A turboshaft's exhaust splits into two legs that pass either side of its shaft tube. This part is the upper half of the near leg, 24 a year. Measure aft from the joint between turbine casing and exhaust frame, and sideways from the shaft.

- It starts at 18 mm on a ring of 276 to 284 mm diameter, centred on the shaft, and covers the ring's upper near quarter.
- It ends on an upright oval rim with an opening of 226 × 252 mm, centred at 432 mm aft, 392 mm out and 17 mm below the shaft, and turned out by 33°.
- It meets the lower half in a plane that falls outward by 2.5°, and the other leg in the engine's vertical middle plane.
- It closes on the shaft tube, 152.4 mm across.
- Each leg passes 2.8 kg/s at about 480 °C, which should slow on the way. The side push is about 190 N.

The leg bends, widens and changes from round to oval, so it can't be rolled from flat sheet. I split it at its widest plane. Each half then has no undercut and can be pressed, and afterwards trimmed at the seams and round the shaft tube.

The sheet is 1.5 mm of 304 stainless, which draws well when cold and stands gas of 480 °C. The pressure inside is close to that outside, so a thin wall will do. The outer face lies 1.5 mm from the inner one, measured square to it. In the first bend, on the side away from the shaft, the wall runs about 42° off the sections' normal, so 1.5 mm set off within each section would leave it only 1.5 × cos 42° = 1.1 mm thick there. I add the thickness outside, where it takes nothing from the gas passage. The other three shells need the same, or the outer faces would step by up to 1.5 − 1.1 = 0.4 mm at the seams. I've asked their designer for it.

The inner face runs through five sections, from a circle of 139.5 mm radius to an oval of 113.5 × 126.5 mm half-axes. For both legs together the area grows from π × (139.5² − 76.2²) = 42,900 mm² to 2 × π × 113.5 × 126.5 = 90,200 mm², so the gas slows to about half its speed.

The edges stop 0.09 mm short of both meeting planes. This leaves a 0.18 mm gap between neighbouring shells for the root of the weld. Both ends are trimmed to stand 0.18 mm off the ring and the rim for the same reason. At the rim, on the side away from the shaft, the outer part of the edge slopes back, to a gap of 0.4 mm at most, which the weld fills.

The part in build123d (millimetres):

```python
"""Near upper exhaust shell. A pressed half of one leg, with its seam on z = 0; the legs meet in the engine's middle plane and on the shaft tube.

X runs aft from the casing joint along the shaft, and the near side is -Y. The leg is drawn level; on the engine it is turned by 2.5 degrees about X, so that it falls outward."""

from build123d import *

X_EXHAUST = 1143
X_GEARBOX = 1742
EXHAUST_RING, EXHAUST_SHEET, ROOT_GAP = 18, 1.5, 0.18
LEG_SECTIONS = ((EXHAUST_RING, 0, 0, 141, 141), (62, 22, 8, 142, 138), (155, 135, 24, 132, 132),
                (292, 283, 33, 117, 129), (432, 392, 33, 115, 128))
LEG_DROOP = 2.5
TUBE_R = 76.2
TUBE_FLANGE = 10
SNOUT = 182
NEAR = -1


def lateral(x, y, z, side):
    """A place whose Z points to that side."""
    return Pos(x, y, z) * Rot(-90 * side, 0, 0)


def outline(points, plane=Plane.XY):
    """A polygon; a third number rounds its corner."""
    with BuildSketch(plane) as sketch:
        Polygon(*[p[:2] for p in points], align=None)
        for u, v, radius in (p for p in points if len(p) == 3):
            fillet(sketch.vertices().sort_by_distance((u, v, 0))[0], radius)
    return sketch.sketch


def turn(section, mode=Mode.ADD, z=0):
    """Revolves a section about X, or about a line z above it."""
    revolve(outline(section, Plane.XY.offset(z)), Axis((0, 0, z), (1, 0, 0)), mode=mode)


def ring(x0, x1, r0, r1, mode=Mode.ADD, z=0):
    turn([(x0, r0), (x1, r0), (x1, r1), (x0, r1)], mode, z)


TUBE_END = X_GEARBOX - SNOUT - TUBE_FLANGE - X_EXHAUST


def droop(side):
    return Rot(-side * LEG_DROOP, 0, 0)


def leg_plane(section, side):
    """The plane of a section of a level exhaust leg: its y is up, and its normal points downstream."""
    x, y, yaw = section[:3]
    return Plane(Pos(x, side * y, 0) * Rot(0, 0, side * yaw) * Plane.YZ.location)


side = NEAR
upper = True

# The inner face runs through these arcs
arcs = []
for section in LEG_SECTIONS:
    wide, high = section[3:]
    with BuildLine() as arc:
        EllipticalCenterArc((0, 0), wide - EXHAUST_SHEET, high - EXHAUST_SHEET, start_angle=0 if upper else 180, arc_size=180)
    arcs.append(leg_plane(section, side) * arc.wire())

with BuildPart() as shell:
    # the sheet's thickness is added outside, square to the wall
    thicken(Shell.make_loft(arcs).face(), amount=EXHAUST_SHEET, normal_override=(0, 0, 1 if upper else -1))
    split(bisect_by=Plane(origin=(0, 0, 0), z_dir=(0, 0, 1 if upper else -1)).offset(ROOT_GAP / 2))
    split(bisect_by=Plane(droop(-side) * lateral(0, side * ROOT_GAP / 2, 0, side)))
    # both ends are trimmed a weld's root gap from the ring and the rim; away from the shaft, the rim end keeps a slight bevel outside
    split(bisect_by=Plane.YZ.offset(EXHAUST_RING + ROOT_GAP))
    split(bisect_by=leg_plane(LEG_SECTIONS[-1], side).offset(-ROOT_GAP), keep=Keep.BOTTOM)
    ring(0, TUBE_END, 0, TUBE_R, Mode.SUBTRACT)

result = shell.part
```
